The open end of a pump's crankcase barrel needs a cover that keeps fingers off a fan and lets cooling air in. Datum: the barrel's end face.

- Barrel: 45.5 mm inside radius, 48 mm outside radius. Two ramps, on opposite sides, are 5.6 mm wide and 0.9 mm high. Their steep backs lie 7 mm from the end face.
- Fan: blades to radius 41.8 mm, 7.2 mm inside the end face. Hub and shaft come to 5.5 mm inside it.
- No opening may pass a 12 mm finger, and a push by hand must not bring the cover onto the fan.
- At least 45% of the barrel's bore stays open.
- Stay within 5 mm beyond the end face and within radius 52 mm.
- Fitted and removed without tools.
- 40,000 a year.

Grille and snaps come from one shot of PA6, which is tough enough for tabs that flex at every service.

Five rings of openings, each 4.5 mm wide, keep a 12 mm finger out. After the eight spokes they leave about 3,400 mm², or 53% of the bore. The centre, where the hub turns, is closed.

The spokes are only 2.4 mm wide but 6 mm or more deep, so the grille resists a push. They reach 3.5 mm into the barrel, 2 mm short of the hub. A spigot of the same depth centres the guard with 0.2 mm of play.

The plate is 3 mm thick at its rim and 2.5 mm across the grille. Two tabs reach 11 mm along the outside of the barrel and ride about 0.6 mm outward over the ramps. Their windows catch behind the ramps with 0.3 mm of play. The windows are open toward the guard's face, so the mould forms them without slides.

The model, in FreeCAD:

```python
"""Fan guard. z = 0 lies on the barrel's end; two tabs snap over its ramps."""

import math

import FreeCAD as App
import Part
from FreeCAD import Vector

DRAFT = 1.5
BARREL_R = 48
END_X = 45.5
END_R = 45.5
RAMP_X = 38.5
RAMP_W = 5.6
GUARD_R, GUARD_T, TAB_W, TAB_L, TAB_T, GUARD_PLAY, LATCH_PLAY = 49.5, 3, 24, 14, 1.7, 0.2, 0.3
GRILLE_T, GRILLE_BAR, GRILLE_GAP, GRILLE_RADII, GUARD_SPIGOT = 2.5, 2.4, 4.5, (12, 18.5, 25, 31.5, 38), 3.5
Z = Vector(0, 0, 1)


def revolved(points):
    """Revolves an outline of (radius, z) about z."""
    corners = [Vector(r, 0, z) for r, z in points]
    return Part.Face(Part.makePolygon(corners + corners[:1])).revolve(Vector(), Z, 360)


def drafted_block(x, length, width, top, depth, angle):
    """Starts at radius x and narrows downward from the top; angle turns it about z."""
    wires = []
    for inset, z in ((0, top), (depth * math.tan(math.radians(DRAFT)), top - depth)):
        x0, x1, y = x + inset, x + length - inset, width / 2 - inset
        wires.append(Part.makePolygon([Vector(x0, -y, z), Vector(x1, -y, z), Vector(x1, y, z), Vector(x0, y, z),
                                       Vector(x0, -y, z)]))
    return Part.makeLoft(wires, True, True).rotated(Vector(), Z, angle)


def tab_windows():
    """Open toward the guard's face, so that they need no slides."""
    depth = END_X - RAMP_X + GUARD_T + LATCH_PLAY
    return [drafted_block(BARREL_R - GUARD_PLAY, 4, RAMP_W + 1, GUARD_T, depth, angle) for angle in (90, 270)]


inner, spigot = BARREL_R + GUARD_PLAY, END_R - GUARD_PLAY
reach = GUARD_R + TAB_T
ellipse = Part.Ellipse(Vector(0, -reach, GUARD_T + TAB_L), Vector(TAB_W / 2, -reach, GUARD_T),
                       Vector(0, -reach, GUARD_T))
tabs = Part.Face(Part.Wire(ellipse.toShape())).extrude(Vector(0, 2 * reach, 0))
tabs = tabs.common(revolved([(inner, GUARD_T), (inner, 0), (inner + 0.15, -TAB_L), (inner + TAB_T - 0.15, -TAB_L),
                             (inner + TAB_T, 0), (inner + TAB_T - 0.1, GUARD_T)]))

back = GUARD_T - GRILLE_T
guard = revolved([(0, back), (spigot - 2, back), (spigot - 1.8, -GUARD_SPIGOT), (spigot - 0.2, -GUARD_SPIGOT),
                  (spigot, 0), (GUARD_R, 0), (GUARD_R - 0.1, GUARD_T), (0, GUARD_T)])
rim = [e for e in guard.Edges if isinstance(e.Curve, Part.Circle) and e.CenterOfMass.z > GUARD_T - 0.01]
guard = guard.makeFillet(1, rim)

base = Vector(0, 0, back)
rings = Part.makeCompound([Part.makeCylinder(r + GRILLE_GAP, GRILLE_T, base).cut(Part.makeCylinder(r, GRILLE_T, base))
                           for r in GRILLE_RADII])
bars = [Part.makeBox(2 * GUARD_R, GRILLE_BAR, GRILLE_T, Vector(-GUARD_R, -GRILLE_BAR / 2, back))
        .rotated(Vector(), Z, 45 * i) for i in range(4)]
guard = guard.cut(rings.cut(bars))

hub = GRILLE_RADII[0]
# deep spokes keep a pushed grille off the fan
spokes = [drafted_block(hub - 1, spigot - hub, GRILLE_BAR, back, back + GUARD_SPIGOT, 45 * i) for i in range(8)]
hub_ring = revolved([(hub - GRILLE_T - 0.2, back), (hub, back), (hub - 0.1, -GUARD_SPIGOT),
                     (hub - GRILLE_T, -GUARD_SPIGOT)])
guard = guard.multiFuse(spokes + [hub_ring]).removeSplitter()
guard = guard.fuse(tabs).removeSplitter()
guard = guard.cut(tab_windows()).removeSplitter()

result = guard
Part.show(result)
```
